The outer end of each arm on a spraying drone needs a cap that shields the open tube from spray, takes knocks on gates and trucks, and is easily seen by the crew. Measure y and z from the tube's axis and x outward from the end face of the motor's mount. The mount is a sleeve 51.4 mm wide round a tube 46 mm across flats. On top it has a flange 80 mm wide, from z = 23 to 29. Two M3 threads, 9 mm deep, open in the end face at y = ±20.5, z = 21. The motor overhangs, its lowest screw head at z = 54. Outward, the limit is set by folding: a folded front arm's tip stops beside the rear arm's tube. The near side of that tube runs at 55° to the cap's axis, and 24 mm to the side it lies at x = 35. The rear arm's hinge fork, which sheathes the tube further out, begins 14 mm to the same side at x = 37 and crosses the axis at x = 47. Water must be able to run out again. 48,000 caps a year.

Polycarbonate takes blows without splitting and can be coloured red right through, so scratches do not dull it. But the solvents in many crop sprays crack it where it is under stress, as round the screws. So the cap is moulded in an impact-modified PC-PBT blend, stabilised against sunlight, which also takes blows and colour and stands such solvents far better. Injection moulding in two halves suits a hollow cup at this volume.

The cap is 56 mm wide, 82 mm high and 28 mm deep, with a 2.2 mm wall and an end that tapers in over the last 5 mm. It covers the tube and sleeve, and bears on the screws' bosses and where its rim crosses the flange. The gaps above and below let water drain; this is a shield, not a seal. On a folded front arm the edge of its end, 24 mm from the axis, stands 5.7 mm clear of the rear arm's tube.

The screws sit in scallops, with their heads 12 mm from the mount. An M3 x 20 screw then has 8 mm of thread in the aluminium, and its head lies back from the face that gets hit. Behind each seat, a 4.6 mm bore would leave 5 mm of solid plastic between it and the cap's side, over twice the wall, which would sink and might hold voids. So a pocket is cored there instead: 9.5 mm deep from the mount's side, 7.2 mm high and from y = 17 to 25.8, which leaves 2 to 2.5 mm of wall all round. The mount's face covers the pocket, so a notch in its lower wall lets water out. Inside corners of the hollow and the pockets are rounded at least 1.2 mm. Those round the screws' seats, where a blow could start a crack if they were sharp, have a radius of 0.6 mm, on which the 5.5 mm heads still sit flat. The face has a shallow recess, 0.6 mm deep.

The part in CadQuery (millimetres):

```python
"""Tip cap, in an impact-modified PC-PBT blend."""

import math
import cadquery as cq

BOTH = (1, -1)
DRAFT = 1
CORNER = 1.2  # radius in the inside corners of mouldings, about half their wall
TIP_SCREWS = [(y * 20.5, 21) for y in BOTH]
TIP_W, TIP_H, TIP_DEPTH, TIP_WALL = 56, 82, 28, 2.2


def outline(corners, x):
    """A closed wire through corners (y, z, radius), at height x."""
    points = [cq.Vector(c[0], c[1]) for c in corners]
    wire = cq.Workplane("YZ", origin=(x, 0, 0))
    for k, (here, corner) in enumerate(zip(points, corners)):
        radius = corner[2]
        back, on = (points[k - 1] - here).normalized(), (points[(k + 1) % len(points)] - here).normalized()
        half = math.acos(back.dot(on)) / 2
        reach = radius / math.tan(half)
        start, end = here + back * reach, here + on * reach
        middle = here + (back + on).normalized() * (radius / math.sin(half) - radius)
        wire = wire.lineTo(start.x, start.y) if k else wire.moveTo(start.x, start.y)
        wire = wire.threePointArc((middle.x, middle.y), (end.x, end.y))
    return wire.close().val()


def inset(corners, by):
    """The same outline, every side moved in by that much."""
    points = [cq.Vector(c[0], c[1]) for c in corners]
    hand = math.copysign(1, sum(a.cross(b).z for a, b in zip(points, points[1:] + points[:1])))
    moved = []
    for k, corner in enumerate(corners):
        a, b = (points[k] - points[k - 1]).normalized(), (points[(k + 1) % len(points)] - points[k]).normalized()
        point = points[k] + cq.Vector(-a.y - b.y, a.x + b.x) * (hand * by / (1 + a.dot(b)))
        radius = max(corner[2] - by * math.copysign(1, hand * a.cross(b).z), 0.3)
        moved.append((point.x, point.y, radius))
    return moved


def centred(width, height, radius, at):
    u, v = width / 2, height / 2
    return [(at[0] + i * u, at[1] + j * v, radius) for i, j in ((-1, -1), (1, -1), (1, 1), (-1, 1))]


def mirrored(half):
    """A whole outline from its half at +u."""
    return half + [(-c[0], *c[1:]) for c in reversed(half) if c[0]]


def lean(length, draft=DRAFT):
    return abs(length) * math.tan(math.radians(draft))


def pad(corners, start, end, draft):
    """A solid on an outline from start to end; with draft it narrows on the way."""
    wires = [outline(corners, start), outline(inset(corners, lean(end - start, draft)), end)]
    return cq.Workplane(obj=cq.Solid.makeLoft(wires, True))


def is_sharp(edge, part, least=15):
    """Whether two faces meet at the edge at more than that angle."""
    middle = edge.positionAt(0.5)
    normals = [face.normalAt(middle) for face in edge.ancestors(part, "Face").Faces()]
    return len(normals) == 2 and math.degrees(normals[0].getAngle(normals[1])) > least


TIP_OUTLINE = mirrored([(TIP_W / 2 - 6, -TIP_H / 2 - 2, 5), (TIP_W / 2, -TIP_H / 2 + 8, 8), (TIP_W / 2, TIP_H / 2 - 12, 8), (TIP_W / 2 - 9, TIP_H / 2 - 2, 5)])
TIP_SEAT = 12  # height of the screws' seats


def make_tip_cap():
    sections = [outline(inset(TIP_OUTLINE, by), x) for x, by in ((0, 0), (TIP_DEPTH - 5, 0.8), (TIP_DEPTH, 4))]
    cap = cq.Workplane(obj=cq.Solid.makeLoft(sections, True))

    room = pad([(y, z, 7) for y, z, _ in inset(TIP_OUTLINE, TIP_WALL)], 0, TIP_DEPTH - TIP_WALL, 2)
    room = room.faces(">X").edges().fillet(5)
    for y, z in TIP_SCREWS:
        room = room.cut(pad(centred(22, 11.6, 5, (y * 1.26, z)), 0, TIP_DEPTH, -DRAFT))
    part = room.val()
    room = (
        room.edges()
        .filter(lambda e: 1 <= e.positionAt(0.5).x <= TIP_DEPTH and is_sharp(e, part))
        .fillet(CORNER)
    )
    cap = cap.cut(room)

    for y, z in TIP_SCREWS:
        # for the screw, whose head sits flat inside the radius
        scallop = pad(centred(18, 7.4, 3.4, (y * 1.26, z)), TIP_SEAT, TIP_DEPTH + 1, -DRAFT)
        cap = cap.cut(scallop.faces("<X").edges().fillet(0.6))
        middle = math.copysign(21.4, y)
        # keeps the walls even behind the seat
        pocket = pad(centred(8.8, 7.2, 2.4, (middle, z)), 0, TIP_SEAT - 2.5, DRAFT)
        cap = cap.cut(pocket.faces(">X").edges().fillet(CORNER))
        # a notch in the rim drains the pocket
        cap = cap.cut(cq.Workplane("XY", origin=(0, middle, z - 7)).circle(3 / 2).extrude(4))

    cap = cap.cut(cq.Workplane("YZ", origin=(TIP_SEAT - 3, 0, 0)).pushPoints(TIP_SCREWS).circle(3.4 / 2).extrude(3))
    return cap.cut(pad(centred(26, 44, 4, (0, -8)), TIP_DEPTH, TIP_DEPTH - 0.6, 30))


result = make_tip_cap()
```
